Fitters want to see at a glance whether a valve is open or shut, from a pointer that rides on the actuator's moving striker and shows in a slot in the sheet-metal cover. The striker is 2 mm sheet with a 3.4 mm hole for the pointer; from its outer face it is 13.8 mm to the inside of the cover and 14.8 mm to the outside, beyond which nothing may stand out, and the slot, 5 mm wide and 74 mm long overall, is centred on the pointer's 67.5 mm of travel. It carries no load, must not touch the cover in a million cycles, works in a clean room at up to 60 °C, and is needed 300 times a year.

The pointer has to fill the slot well enough to be seen, yet never rub. Its tip is 4 mm in diameter, which leaves 0.5 mm on each side of the slot and (74 - 67.5 - 4) / 2 = 1.25 mm at each end of the travel. At 14.8 mm long it would end flush with the cover's outside, but only on paper: with 0.1 mm on the pin's length and 0.2 mm on each of the bends that place striker and cover, it could stand out by 0.5 mm, which is not allowed. So the tip is 2.5 mm long and the whole pin 14.3 mm: at one extreme it ends flush with the cover's outside, at the other level with its inside, where it still shows in the slot.

An M3 screw through the striker's hole holds it. In a 4 mm pin that thread would leave a wall of only 0.5 mm, so the body is 6 mm and the wall 1.5. The body could not pass the slot, so it stops at 11.8 mm, 2 mm below the cover's inside. The thread is 7 mm deep, and the flat end around it seats on the striker.

It is turned from 304 bar, with the thread on the same axis. Bare stainless needs no coating that could flake in the clean room. The tip's edge has a 0.8 mm chamfer.

CAD program (build123d, mm):

```python
"""Indicator pin."""

from build123d import *

LEAD = 0.8
PITCH = {2: 0.4, 3: 0.5, 4: 0.7, 5: 0.8, 6: 1, 8: 1.25}
CORE = {2: 1.6, 3: 2.5, 4: 3.3, 5: 4.2, 6: 5, 8: 6.8}
BODY_W = 130
COVER_H = 23
COVER_Y = BODY_W / 2 + COVER_H
SHEET_T = 2
SWITCH_T = 6.4
TRAY_T = 4
SWITCH_Y = BODY_W / 2 + TRAY_T + SWITCH_T / 2
POINTER_D, POINTER_BODY, POINTER_TIP, POINTER_TAP = 4, 6, 2.5, 7
POINTER_SUNK = 0.5  # below the cover's outside: the tolerances of pin and bends
POINTER_L = COVER_Y - SWITCH_Y - SHEET_T / 2 - POINTER_SUNK
UP = (Align.CENTER, Align.CENTER, Align.MIN)
DOWN = (Align.CENTER, Align.CENTER, Align.MAX)


def drilled(d, depth):
    Cylinder(d / 2, depth, align=DOWN, mode=Mode.SUBTRACT)


def tapped(m, depth):
    drilled(m, depth)
    drilled(CORE[m], depth + 2.5 * PITCH[m])


with BuildPart() as pin:
    Cylinder(POINTER_BODY / 2, POINTER_L - POINTER_TIP, align=UP)
    Cylinder(POINTER_D / 2, POINTER_L, align=UP)
    chamfer(pin.edges().sort_by(Axis.Z)[-1], LEAD)
    with Locations(Rot(X=180)):
        tapped(3, POINTER_TAP)

result = pin.part
```
